Behind each main motor of a robot, a cast cover protects the position sensor and the wiring. The joint between motor and cover needs a seal.

- Motor's rear face: flat, octagonal, 174 mm across flats, corners rounded to about 22 mm.
- Cover: same outline, with a rim about 6 mm wide and an ear at each screw.
- Screws: four M5 on a 160 mm circle, each at the middle of every second flat.
- The sensor, 86 mm across, stands up through the joint in the middle.
- Dust, splashing water, traces of gear oil.
- Fitters open the joint on site and must be able to put the same seal back.
- 3,000 a year.

Oil and water together point to NBR. A flat ring is the simplest seal that a fitter can lay back in place, and at 3,000 a year a steel-rule die cuts outline, window and holes in one stroke.

The outside follows the joint, 174 mm across flats. For the window I choose a plain 144 mm circle instead of following the 6 mm rim. It clears the sensor by 29 mm all round and leaves a band at least 15 mm wide, which doesn't stretch or fold as a thin strip would. Beside the 5.5 mm screw holes there is still 5.2 mm of rubber inside and 4.2 outside.

It is 2 mm thick. Squeezed by a fifth to 1.6 mm, it takes up the unevenness of a faced casting without being crushed.

The model, in build123d:

```python
"""Large motor gasket."""

import math
from typing import NamedTuple
from build123d import *

G_QUARTER, G_HALF = 13.157, 20.955  # ISO 228 G1/4 and G1/2
PITCH = {4: 0.7, 5: 0.8, 6: 1, 8: 1.25, 10: 1.5, 12: 1.75, 16: 2, 20: 2.5, 24: 3, G_QUARTER: 1.337, G_HALF: 1.814}
TAP_DRILL = {4: 3.3, 5: 4.2, 6: 5, 8: 6.8, 10: 8.5, 12: 10.2, 16: 14, 20: 17.5, 24: 21, G_QUARTER: 11.8, G_HALF: 19}
CLEARANCE = {4: 4.5, 5: 5.5, 6: 6.6, 8: 9, 10: 11, 12: 13.5, 16: 17.5, 20: 22, 24: 26}
GASKET = 2
FRONT = (1, 0, 0)
LEFT = (0, 1, 0)
UP = (0, 0, 1)


class Motor(NamedTuple):
    """An AC servo motor: flange face on z = 0, body above, sockets toward +x."""
    name: str
    frame: float
    flange: float
    pilot: float
    bolt_circle: float
    screw: int
    length: float
    cover: float
    shaft: float
    shank: float  # bore for the pressed pinion
    power: tuple  # thread, y and z of the socket for the phases and PE
    signal: tuple  # the same for resolver, PTC and brake
    torque: float
    amps: float
    kg: float


MAIN_MOTOR = Motor("Main motor", 180, 20, 130, 205, 12, 225, 45, 45, 25, (23, 0, 110), (17, 0, 170), 32, 22, 26)


class Holes(NamedTuple):
    """A pattern of holes. The points lie on the face that they start from; a counterbore rises from there."""
    name: str
    kind: str  # drilled, tapped or reamed
    out: tuple
    points: list
    d: float
    depth: float
    through: bool = False
    counterbore: tuple = ()  # diameter, height
    screw: int = 0
    fine: float = 0  # pitch, if not the coarse one
    countersink: float = 0

    @property
    def pitch(self):
        return self.fine or PITCH.get(self.d, 0)

    @property
    def tap_drill(self):
        return self.d - self.fine if self.fine else TAP_DRILL[self.d]


def cleared(name, out, points, size, grip, counterbore=()):
    return Holes(name, "drilled", out, points, CLEARANCE[size], grip, True, counterbore, size)


def polar(r, angle, about=(0, 0)):
    return about[0] + r * math.cos(math.radians(angle)), about[1] + r * math.sin(math.radians(angle))


def facing(at, out):
    """The plane at a point whose z looks out."""
    out = Vector(out).normalized()
    across = Vector(LEFT if abs(out.X) > 0.01 and abs(out.Y) < 0.9 else FRONT)
    return Plane(at, x_dir=across - out * across.dot(out), z_dir=out)


def lay(plane, points, z=0):
    return [tuple(plane.from_local_coords((x, y, z))) for x, y in points]


def circle_of(at, out, diameter, count):
    return lay(facing(at, out), [polar(diameter / 2, 360 * (k + 0.5) / count) for k in range(count)])


def outline(points):
    """The face inside corners (x, y), or (x, y, radius) where one is rounded."""
    face = Face(Wire.make_polygon([p[:2] for p in points]))
    for x, y, radius in (p for p in points if len(p) == 3):
        face = face.fillet_2d(radius, [face.vertices().sort_by_distance((x, y, 0))[0]])
    return face


def prism(face, plane, length, mode=Mode.ADD):
    return extrude(plane * face, length, dir=plane.z_dir, mode=mode)


def hole_profile(holes):
    r, deep = holes.d / 2, holes.depth
    top = [(0, holes.counterbore[1]), (holes.counterbore[0] / 2, holes.counterbore[1]), (holes.counterbore[0] / 2, 0), (r, 0)] if holes.counterbore else [(0, 1), (r, 1)]
    if holes.countersink:
        top = [(0, 1), (holes.countersink / 2 + 1, 1), (r, r - holes.countersink / 2)]
    if holes.through:
        return top + [(r, -deep - 1), (0, -deep - 1)]
    core = holes.tap_drill / 2 if holes.kind == "tapped" else r - (0.1 if holes.d <= 13 else 0.25) * (holes.kind == "reamed")
    deep, end = (deep, deep + 2 * holes.pitch) if holes.kind == "tapped" else (deep + 1, deep + 1)
    return top + [*dict.fromkeys([(r, -deep), (core, -deep), (core, -end)]), (0, -end - 0.6 * core)]


def drill(*patterns):
    tools = []
    for holes in patterns:
        tool = Solid.revolve(Plane.XZ * outline(hole_profile(holes)), 360, Axis.Z)
        tools += [facing(p, holes.out).location * tool for p in holes.points]
    add(tools, mode=Mode.SUBTRACT)


def flat_piece(face, thickness, *holes, windows=()):
    with BuildPart() as piece:
        prism(face, Plane.XY, thickness)
        for window in windows:
            prism(window, Plane.XY, thickness, Mode.SUBTRACT)
        if holes:
            drill(*holes)
    return piece.part


def octagon(flats):
    return outline([(*polar(flats / 2 / math.cos(math.pi / 8), 22.5 + 45 * k), flats / 8) for k in range(8)])


def cover_screws(motor, z):
    return circle_of((0, 0, z), UP, motor.frame - 20, 4)


motor = MAIN_MOTOR

result = flat_piece(octagon(motor.frame - 6), GASKET, cleared("screws", UP, cover_screws(motor, GASKET), 5, GASKET), windows=[Face(Wire.make_circle(motor.frame / 2 - 18))])
```
